Provide a stiffener for the corner where a horizontal girder sits on its leg, in the frame behind a palletizer's gantry.

- Girder and leg are 88.9 mm square steel tubes with 6.35 mm walls. They meet at a right angle, and their centre planes coincide.
- The girder's underside is 1,461 mm above the floor.
- The gantry's drive can push along the girder with 2.0 kN when it brakes or starts. Assume that this leg takes all of it, on a foot that can tilt.
- The frame should sway by about half as much as it would with a bare corner.
- Welded frame, painted afterwards; damp hall.
- 30 a year.

With a foot that tilts, the leg bends like a cantilever from the girder, and its sway grows with the cube of its free length. Shortening that length from 1,461 to 1,141 mm brings the leg's share down to 48 percent. So the plate runs 320 mm down the leg. Along the girder it runs 440 mm.

It is a flat triangle of 6.35 mm S235, as thick as the tube walls it is welded to, and stands in their common centre plane so that it doesn't twist them. At the plate's lower end the leg carries 2,000 x 1,141 = 2.3 kN m on 51,000 mm³, its rounded corners allowed for, or 45 MPa. The push reverses between starting and braking, so this can become a swing of 90 MPa. The weld round the plate's end, category 56 in EN 1993-1-9, stands that only about half a million times; what it endures for good is 41 MPa, or a swing of 1.8 kN in the push. The plate can't mend that. Before the frame goes to work, the drive's ramps must be set so that everyday starts and stops swing the push by no more than 1.8 kN in all, and the full 2.0 kN each way is left to emergency stops.

The two tips are cut blunt, 15 and 12 mm wide, because a sharp point would burn away in welding. The corner between the tubes is cut off by 10 x 10 mm. Left square, it would hit the fillet weld, about 6 mm, that joins leg and girder, and hold the plate 3 mm off both tubes. The cut clears that weld by about 3 mm, and the plate's own welds close the gap. It is laser cut and painted with the frame.

The model, in build123d:

```python
"""Rear gusset. z = 0 is the girder's underside, 1,461 above the floor, and x = 0 the leg's face; the plate runs toward -X and down."""

from build123d import *

def both(half, middle=0):
    return (middle - half, middle + half)


T6 = 6.35
UP = (0, 0, 1)
EAST = (1, 0, 0)
NORTH = (0, 1, 0)


def across(axis, at=0):
    return {"X": Plane.YZ.offset(at), "Y": Plane.XZ.offset(-at), "Z": Plane.XY.offset(at)}[axis]


def pull(sketch, axis, span, mode=Mode.ADD):
    """Extrudes a sketch along the axis, from span[0] to span[1]."""
    extrude(across(axis, min(span)) * sketch, amount=abs(span[1] - span[0]), dir={"X": EAST, "Y": NORTH, "Z": UP}[axis], mode=mode)


def prism(axis, points, span, r=0, mode=Mode.ADD):
    with BuildSketch() as outline:
        with BuildLine():
            Polyline(*points, close=True)
        make_face()
        if r:
            fillet(outline.vertices(), r)
    pull(outline.sketch, axis, span, mode)


with BuildPart() as gusset:
    # The corner at the origin is cut off to clear the weld between leg and girder
    prism("Y", [(-10, 0), (0, -10), (0, -320), (-15, -320), (-440, -12), (-440, 0)], both(T6 / 2))

result = gusset.part
```
